- What it does: closes the gear room on the side of a robot's wrist, and is taken off for service.
- It lies on a rubber gasket, 0.8 mm thick when clamped, on a milled housing face.
- Coordinates from the centre of the room's round end, x along the room. The face's outer edge is a half circle R58, then sides from ±58 at x = 0 to ±45 at x = 197, corners R20. The opening is about 10 mm smaller all round, 96 mm at its widest.
- M4 threads in the face: (−53, 0), (−15, ±51), (85, ±47), (172, ±41.5).
- Gears and shaft ends reach to 1.5 mm below the face.
- Someone may lean on it with 200 N.
- It rides at the end of the arm, so weight counts. Coolant mist, swarf.
- Yearly need: 200.

The cover must not touch the gears when someone leans on it. From its inner face to the nearest shaft end there are 1.5 + 0.8 = 2.3 mm. A 3 mm aluminium plate over a 96 mm span, taken as loosely supported, gives way by 0.185 × 200 × 96² / (70,000 × 3³) = 0.18 mm. A 1 mm sheet has a twenty-seventh of that bending stiffness and could come close to the gears.

Aluminium 5052-H32 keeps the plate light and stands up to coolant; paint protects it further. The outline repeats the housing's rim, so no edge stands proud to catch a hose or a sleeve, and the gasket is covered over its full width.

Seven Ø4.5 holes take the M4 screws. There are no bends and no threads, so the part is finished after laser cutting, deburring and painting.

The model, in FreeCAD:

```python
"""Fork cover."""

import math
import FreeCAD as App
import Part
from FreeCAD import Vector

FOREARM = 950
CLEAR = {4: 4.5, 5: 5.5, 6: 6.6, 8: 9, 10: 11, 12: 13.5, 16: 17.5, 20: 22}  # ISO 273
ROOT_X = -748
FORK_R = 62
FORK_ROOT = FOREARM + ROOT_X
COVER_SCREWS = [(-53, 0), (-15, 51), (-15, -51), (85, 47), (85, -47), (172, 41.5), (172, -41.5)]
Z = Vector(0, 0, 1)


def outline(points, radius=0):
    """A closed outline through (u, v) or (u, v, corner radius)."""
    corners, edges = [], []
    for before, p, after in zip([points[-1], *points], points, [*points[1:], points[0]]):
        c, r = Vector(*p[:2], 0), p[2] if len(p) > 2 else radius
        a, b = (Vector(*before[:2], 0) - c).normalize(), (Vector(*after[:2], 0) - c).normalize()
        half = a.getAngle(b) / 2
        corners.append((c + a * (r / math.tan(half)), c + (a + b).normalize() * (r / math.sin(half) - r), c + b * (r / math.tan(half))) if r else (c,))
    for corner, following in zip(corners, [*corners[1:], corners[0]]):
        edges += [Part.Arc(*corner).toShape()] if len(corner) > 1 else []
        edges.append(Part.LineSegment(corner[-1], following[0]).toShape())
    return Part.Wire(edges)


def gear_case(inset):
    r, half, end = FORK_R - 4 - inset, 45 - inset, FORK_ROOT - 5 - inset * 0.8
    corner = outline([(0, -r), (end, -half, 20 - inset), (end, half, 20 - inset), (0, r)])
    nose = Part.Arc(Vector(0, r, 0), Vector(-r, 0, 0), Vector(0, -r, 0)).toShape()
    return Part.Wire([*[e for e in corner.Edges if e.CenterOfMass.x > 1], nose])


cover = Part.Face(gear_case(0)).extrude(Z * 3)
holes = [Part.makeCylinder(CLEAR[4] / 2, 5, Vector(x, y, -1)) for x, y in COVER_SCREWS]
cover = cover.cut(holes)

result = cover
Part.show(result)
```
